- One of two power contacts in a mobile robot's charging pocket; a charging head presses against its tip.
- Datum: inner face of the pocket's back wall, z toward the mouth.
- Wall: 3 mm of plastic with a 6.2 hole, and round it a hexagonal nest 14.4 across flats and 2.5 high.
- Behind the wall: a spring washer 1.5 thick, an M6 nut, a 1.2 mm cable lug and a second M6 nut, each nut 5.2.
- Two data contacts beside it have their tips at z = 15. This one must still touch when they have parted.
- The mouth is 50 mm from the wall; the tip must stay well inside, out of reach of knocks.
- Current 50 A; thousands of dockings.
- 4,000 a year.

The nest has to hold the contact while its nuts are tightened, so the part starts as 14 mm hexagon bar. Turning leaves a 3 mm collar of the bar and forms the rest. Free-cutting brass conducts well and machines fast. Silver plating keeps the touching face from building up a resistive film.

The pin is 10 mm thick and its tip stands at z = 22. That is 7 mm beyond the data contacts, so they part first and the charger can switch off before the power contacts open. The tip still lies 28 mm inside the mouth. A 2 mm chamfer leads the charging head on.

The M6 stud is 18 long. Wall, washer, lug and two nuts take 16.1 mm of it. Its core is about 18 mm², so 50 A is 2.8 A/mm², which brass carries without trouble.

The model, in CadQuery:

```python
"""Charging contact."""

import math

import cadquery as cq

CONTACT_AF = 14
CONTACT_COLLAR_H = 3
CONTACT_PIN_D = 10
CONTACT_STUD_L = 18
POWER_PIN_L = 22


def turned(profile):
    """A body of revolution about z through (radius, z) corners."""
    return cq.Workplane("XZ").polyline(profile).close().revolve(360, (0, 0), (0, 1))


length = POWER_PIN_L

r = CONTACT_PIN_D / 2
pin = (
    cq.Workplane("XY")
    .polygon(6, CONTACT_AF / math.cos(math.pi / 6))
    .extrude(CONTACT_COLLAR_H)
    .union(turned([(0, -CONTACT_STUD_L), (2.4, -CONTACT_STUD_L), (3, 0.6 - CONTACT_STUD_L), (3, 1), (r, 1), (r, length - 2), (r - 2, length), (0, length)]))
)

result = pin
```
